A robot's elbow turns between two cheeks. A reducer drives and locates it on one side; on the other it needs a hollow journal, fixed to the cheek. Taking the cheek's outer seat as zero, the cheek is 12 mm thick and has a 64 mm bore and six M4 threads on a 77 mm circle, the first at 0 degrees. A ball bearing, 60 × 78 × 10 mm, sits in the elbow from 15 to 25 mm inward. The reducer sets the joint's position, so the journal must not force the bearing sideways or endways.

A bundle of wires and air tubes, 17 mm thick, bends through the middle while the joint turns 267 degrees, so give it all the room you can. The worst load is 3 kN across the axis, when the arm hits its end stop. 300 a year.

The bearing's 60 mm bore limits the room for the wires. I open the stub to 52 mm, which leaves a 4 mm wall under the bearing. Where the stub enters the cheek, 3 kN acts 20 mm away: 60 N m on a section modulus of 14,000 mm³ is about 4 MPa. Strength leaves plenty.

To avoid forcing the joint, the part that enters the cheek is 63.6 mm in a 64 mm bore. The stub finds its centre in the bearing, and only then are the screws tightened. Six M4 at 5 kN each and friction 0.15 hold 4.5 kN, so it doesn't shift. The journal is 59.99 mm, a sliding fit, and its shoulder stops 0.5 mm short of the bearing, so the ring can float.

I turn it from hollow C45 bar, with journal, pilot and bore in one chucking, and blacken it. An 88 mm flange, 5 mm thick, takes the screws. The bore's outer mouth is bevelled for the wires.

The part in build123d (millimetres):

```python
"""Elbow stub."""

import math
from typing import NamedTuple
from build123d import *

FIT = 0.04  # off the shaft of a locating fit
LEAD_IN = 0.5
PITCH = {3: 0.5, 4: 0.7, 5: 0.8, 6: 1, 8: 1.25, 10: 1, 12: 1, 16: 1.5}  # M10 to M16 are fine threads
CLEARANCE = {3: 3.4, 4: 4.5, 5: 5.5, 6: 6.6, 8: 9}


def polar(r, angle, y=0):
    return r * math.cos(math.radians(angle)), y + r * math.sin(math.radians(angle))


def ring(pcd, count, start=None):
    """Points on a bolt circle; unless start is given, none lies on the +x axis."""
    start = 180 / count if start is None else start
    return [polar(pcd / 2, start + 360 * k / count) for k in range(count)]


class Bearing(NamedTuple):
    name: str
    inner: float
    outer: float
    width: float
    grams: float

    @property
    def seat(self):
        return self.outer - (0.02 if self.outer > 40 else 0.01)  # N7; M7 for the small ones

    @property
    def journal(self):
        return self.inner + 0.005  # k5, where the inner ring turns

    @property
    def lands(self):
        """The outside of the inner ring and the inside of the outer ring."""
        section = 0.28 * (self.outer - self.inner)
        return self.inner + section, self.outer - section


class Stub(NamedTuple):
    """A hollow stub and the bearing that runs on it. The reducer locates the joint: the inner ring floats along the stub,
    and the stub finds its own centre in the bearing before its screws are tightened."""
    bearing: Bearing
    bore: float
    pilot: float
    length: float  # from the flange to the bearing
    flange: float
    flange_t: float
    bolts: tuple

    @property
    def reach(self):
        return self.length + self.bearing.width


STUB = {2: Stub(Bearing("6822", 110, 140, 16, 500), 103, 116, 13, 138, 7, (126, 6, 5, 0)),
        3: Stub(Bearing("6812", 60, 78, 10, 100), 52, 64, 15, 88, 5, (77, 6, 4, 0)),
        5: Stub(Bearing("6807", 35, 47, 7, 30), 29, 38, 9, 56, 3, (48, 4, 3))}
STUB_PLAY = 0.4
BEARING_FLOAT = 0.5  # along the axis, at each bearing that doesn't locate


class Holes(NamedTuple):
    """Like holes, entering at a plane that looks out of the metal."""
    plane: Plane
    at: list
    d: float
    depth: float
    kind: str = "drilled"  # drilled, tapped, reamed, or flat for a spot face
    through: bool = False
    above: float = 0  # metal that stands over the plane

    @property
    def drill(self):
        return self.d - {"tapped": PITCH.get(self.d), "reamed": 0.2}.get(self.kind, 0)

    @property
    def drill_depth(self):
        return self.depth + {"tapped": 2.5 * PITCH.get(self.d, 0), "reamed": 1}.get(self.kind, 0)

    def places(self, grip=0):
        return [self.plane.location * Pos(x, y, grip) for x, y in self.at]


def clear(plane, at, d, depth):
    return Holes(plane, at, CLEARANCE[d], depth, through=True)


def bolt_ring(bolts):
    return ring(*bolts[:2], *bolts[3:])


def turned(plane, corners, mode=Mode.ADD):
    """Revolves a profile of (diameter, height) corners about the plane's axis."""
    with BuildSketch(Plane(plane.origin, plane.x_dir, -plane.y_dir)) as profile:
        Polygon(*[(d / 2, h) for d, h in corners], align=None)
    revolve(profile.sketch, Axis(plane.origin, plane.z_dir), mode=mode)


def drill(*groups):
    for holes in groups:
        corners = [(0, holes.above), (holes.d, holes.above), (holes.d, -holes.depth)]
        if holes.through or holes.kind == "flat":
            corners.append((0, -holes.depth))
        else:
            if holes.drill < holes.d:
                corners += [(holes.drill, -holes.depth), (holes.drill, -holes.drill_depth)]
            corners.append((0, -holes.drill_depth - holes.drill / 2 * math.tan(math.radians(20))))
        with BuildPart() as tool:
            turned(Plane.XY, corners)
        add([tool.part.moved(place) for place in holes.places()], mode=Mode.SUBTRACT)


def top_holes(z, bolts, depth):
    return clear(Plane.XY.offset(z), bolt_ring(bolts), bolts[2], depth)


def lathe_piece(corners, *holes):
    with BuildPart() as piece:
        turned(Plane.XY, corners)
        drill(*holes)
    return piece.part


def shaft_end(d, z, way=1):
    """The corners of a lead-in at the end z of a shaft that runs on toward way."""
    return [(d - 2 * LEAD_IN, z), (d, z + way * LEAD_IN)]


def stub_profile(stub):
    end, journal, pilot = -stub.reach - 1, stub.bearing.inner - FIT / 4, stub.pilot - STUB_PLAY
    shoulder = BEARING_FLOAT - stub.length
    return [(stub.bore, end + LEAD_IN), (stub.bore + 2 * LEAD_IN, end), *shaft_end(journal, end), (journal, shoulder),
            *shaft_end(pilot, shoulder), (pilot, 0), (stub.flange, 0),
            *shaft_end(stub.flange, stub.flange_t, -1)[::-1], (stub.bore + 3, stub.flange_t), (stub.bore, stub.flange_t - 1.5)]


def stub_holes(stub):
    return [top_holes(stub.flange_t, stub.bolts, stub.flange_t)]


result = lathe_piece(stub_profile(STUB[3]), *stub_holes(STUB[3]))
```
